- Closes the rear of a 28 mm square stepper motor and supports the rear bearing.
- Datum: joint face on the stator, z rearward; the stator's bore, 16 mm H6, centres the cap.
- Bearing: 14 mm outside, z = 0.1 to 4.1. Behind it come a shim, 13.9 x 10 x 0.5 mm, and a wave washer, 12.6 mm outside, 0.8 mm high at work. After 0.03 mm of rearward travel the shim must land solidly.
- Thrust: 165 N rearward.
- The turning shaft end, 8 mm, reaches z = 5.5; a 5 mm screw runs through it.
- Rotor in the stator's bore: 15.9 mm outside up to z = -1.8, then a 10.6 mm collar up to z = -0.6.
- Tie screws: four M2.5 on a 23 mm square, heads 4.5 x 1.7 mm, sunk below the rear face.
- Coil ends: octagon 25.5 mm across flats, 16.9 mm round opening inside; wiring up to z = 4.6.
- Lead outlet through one side: 15.2 mm wide, 5.2 high. Two crush ribs on top reach z = 5.44; the cap must press on them to hold the outlet down on the stator. Its ears, 17.6 mm over all and 2.1 high, lie 11.6 to 12.8 mm from the axis and must be held against a pull outward.
- Yearly need: 20,000.

The shape is mostly recesses and pockets, which die casting gives at once; the lip, seats and holes are then machined. The metal is A380.

Thrust decides the middle. The bearing seat ends at a ledge at z = 4.63, and a 13 mm well goes on to 5.4. The washer works in the well while the shim stands 0.03 mm off the ledge. At 165 N the shim presses on about 19 mm², or 9 MPa. A 9.5 mm hole clears the shaft.

Lip and seat are cut in one chucking, so the bearing runs true to the stator's bore.

Corner recesses 3 mm deep sink the screw heads 1.3 mm below the rear face. The cap is 6.5 mm thick.

The outlet's window is 16 mm wide at the joint and leans 3° a side, so that the die can shut off there. As drawn, its roof at z = 5.4 crushes the outlet's ribs by 0.04 mm. That is too little: the cast roof, the outlet and its lid may each be 0.05 mm out, 0.15 mm together, and some caps will not touch the ribs. The lid's ribs must rise to z = 5.6, so that 0.05 to 0.35 mm is crushed. Pockets 18 mm wide behind the 1.1 mm side wall trap the ears.

The part in build123d (millimetres):

```python
"""Rear cap."""

from build123d import *

FRAME = 28
CAP_R = 2.5
REAR_L = 6.5
BOLTS = 23
BOLT_HOLE = 2.7
RECESS_R, RECESS_DEEP, WINDOW_W = 2.7, 3, 16
REAR_HOLE = 9.5
EDGE_BREAK = 0.2
CAVITY, CAVITY_DEEP, BOSS_D = 12.95, 5.4, 16.5  # room for the coil ends round the bearing boss
DRAFT_OUT = 1
DRAFT_IN = 2
DRAFT_SHUT = 3
PLAY = 0.2  # clearance at moulded faces
POLES = 8
BORE = 16
LIP_D, LIP_H = BORE - 0.005, 1.4  # h6 in the honed H6 bore
POLE_ANGLE = 360 / POLES
OUTLET_BACK = 11.6
EARS_W, EAR_H, EAR_FRONT = 17.6, 2.1, 12.8  # ears behind the cap's wall take a pull on the leads
BEARING_OD = 14
WASHER_H = 0.8
END_PLAY = 0.03
WELL_D, WELL_DEEP = 13, WASHER_H - END_PLAY
OUTWARD = (Align.MIN, Align.CENTER)


def octagon(apothem, mode=Mode.ADD):
    return RegularPolygon(apothem, POLES, major_radius=False, rotation=POLE_ANGLE / 2, mode=mode)


def cap_block(length, edge=0):
    """A cap's outside; its rim lies on the stator at z = 0."""
    with BuildPart() as block:
        with BuildSketch():
            RectangleRounded(FRAME, FRAME, CAP_R)
        extrude(amount=length, taper=DRAFT_OUT)
        if edge:
            chamfer(block.edges().group_by(Axis.Z)[-1], edge)
    return block.part


def cap_shell(block):  # hollowed for the coil ends
    with BuildPart() as cavity:
        with BuildSketch():
            fillet(octagon(CAVITY).vertices(), 1.1)
            Circle(BOSS_D / 2, mode=Mode.SUBTRACT)
        extrude(amount=CAVITY_DEEP)
        draft(cavity.faces().filter_by(Axis.Z, reverse=True), Plane.XY, DRAFT_IN)
        fillet(cavity.edges().group_by(Axis.Z)[-1], 0.8)
    return block - cavity.part


def rear_block():
    with BuildPart() as block:
        add(cap_block(REAR_L))
        with BuildSketch(Plane.XY.offset(REAR_L - RECESS_DEEP)):  # corner recesses for the screw heads
            with GridLocations(BOLTS + 2 * RECESS_R, BOLTS + 2 * RECESS_R, 2, 2):
                RectangleRounded(4 * RECESS_R, 4 * RECESS_R, RECESS_R)
        extrude(amount=RECESS_DEEP, taper=-DRAFT_IN, mode=Mode.SUBTRACT)
        upright = block.edges().filter_by_position(Axis.Z, REAR_L - RECESS_DEEP + 1, REAR_L - 1)
        fillet(upright.sort_by_distance((0, 0, 0))[-8:], 0.5)
        fillet(block.edges().group_by(Axis.Z)[-1], EDGE_BREAK)
    return block.part


def rear_shell():
    with BuildPart() as shell:
        add(cap_shell(rear_block()))
        with BuildSketch(Plane.YZ.offset(BOSS_D / 2 + 1.2)):  # window for the lead outlet
            Trapezoid(WINDOW_W, CAVITY_DEEP, 90 - DRAFT_SHUT, align=(Align.CENTER, Align.MIN))
        extrude(amount=FRAME / 2, mode=Mode.SUBTRACT)
        pockets = outlet_plan(EAR_FRONT + PLAY / 2, EARS_W + 2 * PLAY, BOSS_D / 2 + 0.7)  # for the outlet's ears
        extrude(pockets, EAR_H + PLAY, taper=DRAFT_IN, mode=Mode.SUBTRACT)
    return shell.part


def machined_cap(shell, corner_hole):
    with BuildPart() as cap:
        add(shell)
        with BuildSketch():  # lip that centres the cap in the stator's bore
            Circle(LIP_D / 2)
            Circle(BEARING_OD / 2, mode=Mode.SUBTRACT)
        extrude(amount=-LIP_H)
        rims = cap.edges().filter_by(GeomType.CIRCLE).group_by(Axis.Z)
        chamfer(rims[0] + rims[-1].filter_by(lambda e: e.is_closed), EDGE_BREAK)
        with GridLocations(BOLTS, BOLTS, 2, 2):
            Hole(corner_hole / 2)
    return cap.part


def outlet_plan(front, width, back=OUTLET_BACK):
    with BuildSketch() as plan:
        with Locations((back, 0)):
            Rectangle(front - back, width, align=OUTWARD)
    return plan.sketch


with BuildPart() as shell:
    add(rear_shell())
    with Locations(Plane.YX):  # bearing seat and washer well
        CounterBoreHole(REAR_HOLE / 2, BEARING_OD / 2, CAVITY_DEEP - WELL_DEEP)
        Hole(WELL_D / 2, CAVITY_DEEP)

result = machined_cap(shell.part, BOLT_HOLE)
```
